Under a spectrophotometer's cell holder, this part (1,000 a year) catches spills, leads them to a hose of 7 mm bore and holds 10 ml if that blocks; users lift it out by hand and wipe it with water or 70% ethanol. Positions are in mm from the holder's waste hole, x upstream, y right looking along the light, and heights from the frame's pads, on which it lies. Studs of 6 mm rise at x/y -22.5/49.5, 29.5/49.5 and 15.5/-68.5, and 5 mm screws at 15/-61.5 and 5.5/47; the holder's base is 8.5 up, with 11 mm wide bays round studs and screws to 11.8, and the frame's floor, 1.5 below the pads, spans y -96 to 60 between uprights at x -65.5 and 67, where 100 mm must stay open.

Spills must reach the hose, or stay inside if it blocks. Polypropylene stands water and ethanol, and is moulded here with 2.5 mm walls and 1° of draft. The floor falls 1 in 100 to a sump beyond the frame's floor, where there is depth: its flat part alone holds 75 x 34 x 5.5 mm = 14 ml. Near the front the floor runs straight through: two dips there, at x -38 and 47, would end 2.8 mm below the floor behind them, with no way out, and each would keep 0.2 ml from the hose. An 8 mm spigot stretches the 7 mm hose. Collars of 7 mm bore stand on the pads and locate the tray on the studs. They end 10.5 mm up, 1.3 mm below the roofs of the holder's bays and 0.5 mm above the tray's end rims, so a full tray overflows outside the frame before it leaks onto it. Splash walls guard the uprights and leave 118 mm open between them. The skirt is cut away where the frame passes, so the tray lifts straight out.

The part in CadQuery (millimetres):

```python
"""Spill tray. It lies loose on the frame's pads, located by the studs, and lifts out once the holder is off.

Here the holder's waste hole is at x = -2.5, y = 0, and the pads are at z = 29.5.
"""

from math import atan2, degrees, hypot, radians, tan
import cadquery as cq

draft = 1
lean = tan(radians(draft))
pad_z = 29.5
pad_y = (-65.5, 48.5)
thumb_screws = [(12.5, -61.5), (3, 47)]
studs = [(-25, 49.5), (27, 49.5), (13, -68.5)]  # both thumb screws pull inside their triangle
tray_half, tray_front, tray_back, rim_z, rim_w = 56.5, -117, 134.5, 39.5, 8
wing_half, wing_front, wing_back, wing_z = 61.5, -96, 74, 45
tray_floor, tray_wall, step_y, fall = 33.5, 2.5, 69, 0.01  # the floor falls 1 in 100 to its step
gutter_x, gutter_w, gutter_from = 35, 5, -50
collar_bore, collar_wall, collar_top = 7, 1.2, rim_z + 0.5  # round studs and thumb screws
tray_feet = [(x, pad_y[0]) for x in (-25, 27)]
sump_z, sump_x, sump_y = 27, 27, 92
drain, drain_d, drain_bore = (-14, 115), 8, 5  # spigot for soft waste hose of 7 bore
clip_at = (-29.5, 128.5)


def block(x0, x1, y0, y1, z0, z1, r=0, taper=draft):
    """A drafted block, measured at its bottom, with corners of radius r."""
    plan = cq.Sketch().rect(x1 - x0, y1 - y0)
    if r:
        plan = plan.vertices().fillet(r)
    return (
        cq.Workplane("XY", origin=((x0 + x1) / 2, (y0 + y1) / 2, z0))
        .placeSketch(plan)
        .extrude(z1 - z0, taper=taper)
    )


def above(origin, normal, offset=0):
    """The space above a sloping plane."""
    return (
        cq.Workplane(cq.Plane(origin, (1, 0, 0), normal))
        .workplane(offset=offset)
        .rect(600, 600)
        .extrude(100)
    )


def turned(*profile):
    return cq.Workplane("XZ").polyline(profile).close().revolve(360, (0, 0, 0), (0, 1, 0))


def tub(x0, x1, y0, y1, z0, z1, grow=0, r=1.5):
    """A block that widens upward, measured at the rim; grow gives the outside of its wall."""
    out = grow - (rim_z - z0 + grow) * lean
    return block(x0 - out, x1 + out, y0 - out, y1 + out, z0 - grow, z1, r + out, -draft)


def dip(x0, x1, ramp, z0, z1, grow):
    """A dip in the tray's floor: it falls from ramp[0] to ramp[1], and is flat from there to ramp[2]."""
    room = tub(x0, x1, ramp[0], ramp[2], z0, z1 + 0.5 - grow / 2, grow)
    return room.intersect(above((0, ramp[1], z0), (0, z1 - z0, ramp[1] - ramp[0]), -grow))


def floor_at(y):
    return tray_floor + fall * (step_y - y)


def falling(x0, x1, y0, y1, z1, grow=0, sunk=0, r=1.5):
    """A tub whose bottom follows the floor's fall."""
    room = tub(x0, x1, y0, y1, tray_floor - sunk - 0.5, z1, grow, r)
    return room.intersect(above((0, step_y, tray_floor - sunk - grow), (0, fall, 1)))


def tray_dips(grow=0):
    """The sump and the gutter; a dip with no way out would keep its spill from the hose."""
    return [
        dip(rim_w - tray_half, sump_x, (wing_back + 1, sump_y, tray_back - rim_w), sump_z, tray_floor - 1, grow),
        falling(gutter_x - gutter_w / 2, gutter_x + gutter_w / 2, gutter_from, step_y + 1, tray_floor + 2 - grow, grow, 1, 0.5),
    ]


def tray_opening():
    """Where the frame passes through the skirt."""
    return (
        cq.Workplane("YZ")
        .polyline([
            (wing_front - 2.5, -1),
            (wing_back + 2.5, -1),
            *[(y, floor_at(y) - tray_wall) for y in (wing_back + 0.5, wing_front - 0.5)],
        ])
        .close()
        .extrude(100, both=True)
    )


def front_seat(d, z):
    """Round the front stud and the thumb screw behind it."""
    (x0, y0), (x1, y1) = studs[2], thumb_screws[0]
    return (
        cq.Workplane("XY", origin=(0, 0, z))
        .pushPoints([((x0 + x1) / 2, (y0 + y1) / 2)])
        .slot2D(hypot(x1 - x0, y1 - y0) + d, d, degrees(atan2(y1 - y0, x1 - x0)))
    )


def seats(d, z):
    return front_seat(d, z).pushPoints([*studs[:2], thumb_screws[1]]).circle(d / 2)


def collars():
    d, z = collar_bore + 2 * collar_wall + 0.3, tray_floor - 0.5
    upper = seats(d, z).extrude(collar_top - z, taper=draft)
    lower = seats(d, z).extrude(pad_z - z, taper=draft)
    return upper.union(lower)


def collar_holes():
    return seats(collar_bore + 0.2, pad_z).extrude(collar_top - pad_z, taper=0.5)


under, inner = tray_floor - tray_wall - 0.5, tray_half - rim_w
tray = (
    block(-tray_half, tray_half, tray_front, tray_back, 0, rim_z, 2)
    .faces(">Z").edges().fillet(0.8)
    .cut(block(tray_wall - tray_half, tray_half - tray_wall,
               tray_front + tray_wall, tray_back - tray_wall, 0, rim_z - tray_wall, 1))
)

# the wide middle, with a splash wall at each upright
wings = (
    block(-wing_half, wing_half, wing_front, wing_back, under, wing_z)
    .faces(">Z").edges("|X").fillet(5)
    .cut(tub(tray_wall - wing_half, wing_half - tray_wall, tray_front, tray_back, rim_z, wing_z))
)

tray = (
    tray.union(wings)
    .cut(tray_opening())
    .union(tub(-inner, inner, wing_back - tray_wall, tray_back - rim_w, tray_floor - 1, rim_z - 1, tray_wall))
    .union(falling(-inner - 3.5, inner + 3.5, tray_front + rim_w, wing_front, rim_z - 1, tray_wall))
)
for shell in tray_dips(tray_wall):
    tray = tray.union(shell)

rooms = [
    falling(tray_wall - wing_half, wing_half - tray_wall, wing_front + tray_wall, wing_back - tray_wall, wing_z),
    falling(-inner - 4.8, inner + 4.8, tray_front + rim_w, 0, wing_z),
    tub(-inner, inner, step_y, tray_back - rim_w, tray_floor - 1, wing_z),
    *tray_dips(),
]
for room in rooms:
    tray = tray.cut(room)

# they stand on the pads, and rise above the rim into the holder's base
tray = tray.union(collars()).cut(collar_holes())

feet = (
    cq.Workplane("XY", origin=(0, 0, pad_z))
    .pushPoints(tray_feet)
    .slot2D(8, 1.4)
    .extrude(tray_floor - pad_z, taper=-draft)
)
tray = tray.union(feet)

spigot = turned((0, -1), (9, -1), (drain_d / 2 + 0.2, -7), (drain_d / 2, -18), (0, -18))
bore = turned((0, 0), (7, 0), (drain_bore / 2 - 0.2, -5), (drain_bore / 2, -18), (0, -18))
tray = tray.union(spigot.translate((*drain, sump_z))).cut(bore.translate((*drain, sump_z)))

x, y = clip_at  # notch in the rim
tray = tray.cut(tub(x - 3.5, x + 3.5, y - 4, y + 2.5, rim_z - 1.4, wing_z))

result = tray
```
